The engine hood of a drill rig has an air opening in each side wall. Each needs a cover that lets air through and keeps hands and stones out. Lengths run forward from the rear wall, heights up from the ground, in mm.

- Opening: 670 to 1390 long, 922 to 1301 high, in a flat 6 mm wall.
- Free area for air: at least 0.05 m².
- A ball of 12.5 must not pass.
- Fixed at M6 threads in the wall, at lengths 655 and 1405 and heights 945 and 1278. Removable from outside.
- Room on the wall: 600 to 1460 long, 850 to 1330 high.
- Rain, mud and washing down. 40 a year.

A flat sheet does this job, so the panel is laser cut from 2 mm DC01 and painted, with no folds or tools.

The slots are 12 wide, just under the 12.5 ball. Three columns of eight, each slot 202 long, give 24 × 2393 mm² = 0.057 m² of free area. Between the rows 22 mm of metal stays, and about as much between the columns, which keeps the sheet stiff against a knock.

The panel measures 780 × 413. It overlaps the opening by 30 at the ends and 17 above and below, enough to carry the four 6.6 mm holes outside the opening's edge. The corners have a radius of 10, so they do not catch sleeves.

CAD program (CadQuery, mm):

```python
"""Louvre panel."""

import cadquery as cq

CLEAR = {3: 3.2, 5: 5.5, 6: 6.6, 8: 9, 10: 11, 12: 13.5, 16: 17.5, 20: 22}
SKIN = 2
LOUVRE_Y, LOUVRE_Z = (640, 1420), (905, 1318)
LOUVRE_HOLES = [(y, z) for y in (LOUVRE_Y[0] + 15, LOUVRE_Y[1] - 15) for z in (LOUVRE_Z[0] + 40, LOUVRE_Z[1] - 40)]

panel = (
    cq.Workplane("XY", origin=(LOUVRE_Y[0], LOUVRE_Z[0], 0))
    .box(LOUVRE_Y[1] - LOUVRE_Y[0], LOUVRE_Z[1] - LOUVRE_Z[0], SKIN, centered=False)
    .edges("|Z")
    .fillet(10)
    .faces(">Z")
    .workplane(origin=(0, 0, 0))
    .pushPoints([(y + 190 / 2, z) for y in (710, 935, 1160) for z in range(990, 1250, 34)])
    .slot2D(190 + 12, 12)
    .cutThruAll()
    .pushPoints(LOUVRE_HOLES)
    .hole(CLEAR[6])
)

result = panel
```
